A robot's arm is a thin plastic shell in two halves, closed round a 20 mm square steel tube. Near the wrist something must hold the shell in place on the tube. Measured from the tube's axis, the inside of the shell there is a soft oval. It reaches 27.6 mm outward, 23.6 mm inward, 23.1 mm up and 20.2 mm down.

A 3.5 mm cable runs along the tube's outer face, with its centre 15 mm outward and 3.5 mm up. The tube is bent and has fittings on it, so the piece can't be threaded on from an end.

The tray's load stays in the tube. This piece sees only the shell's weight and knocks from passers-by. The shells are ABS and are bonded. There are two arms to a robot, 600 pieces a year.

The piece must go on from the side and let a cable pass on the outer face. One slot does both. It is 20.3 mm wide, closed on the inner side and open outward, so it slips over the tube with 0.3 mm of play and leaves the cable's path free.

The outline follows the shell's inside with a few tenths of a millimetre for adhesive: 27.4 mm outward, 23.3 inward, 22.9 up and 20 down. At least 7 mm of material remains round the slot's closed end.

ABS bonds to the ABS shell with the same adhesive that joins the halves. An 8 mm plate gives the glue a useful width on the shell and keeps the former square on the tube. The shape is flat, so it is routed from sheet. It must not be laser-cut: ABS this thick melts and chars, and gives off poisonous fumes, hydrogen cyanide among them. A cutter of 4 mm or less leaves at most a 2 mm radius in the slot's inner corners, which clears the tube's own 2 mm corners. Turned over, the same piece serves the other arm.

CAD program (CadQuery, mm):

```python
"""Wrist former."""

import math
import cadquery as cq

TUBE = 20
FORMER_T = 8
FORMER_SLOT = TUBE + 0.3
FORMER_FULLNESS = 2.25
WRIST_FORMER = (27.4, 23.3, -20, 22.9)


def oval(count, front, back):
    """Points of a unit superellipse, from the middle of its back."""
    for t in (2 * math.pi * k / count for k in range(count)):
        n = back if math.cos(t) > 0 else front
        r = (abs(math.sin(t)) ** n + abs(math.cos(t)) ** n) ** (-1 / n)
        yield r * math.sin(t), r * math.cos(t)


def former(outward, inward, low, high):
    """Fills the shell's section about the tube, whose axis is the origin; x points outward, where the slot opens and the cable lies, and y up."""
    points = [((outward if u > 0 else inward) * u, (high + low) / 2 + (high - low) / 2 * v) for u, v in oval(16, FORMER_FULLNESS, FORMER_FULLNESS)]
    outline = cq.Workplane("XY").moveTo(*points[0])
    for k in range(0, len(points), 2):
        outline = outline.threePointArc(points[k + 1], points[(k + 2) % len(points)])
    slot = (
        cq.Workplane("XY")
        .box(2 * outward, FORMER_SLOT, FORMER_T, centered=(False, True, False))
        .translate((-FORMER_SLOT / 2, 0, 0))
    )
    return outline.close().extrude(FORMER_T).cut(slot)


result = former(*WRIST_FORMER)
```
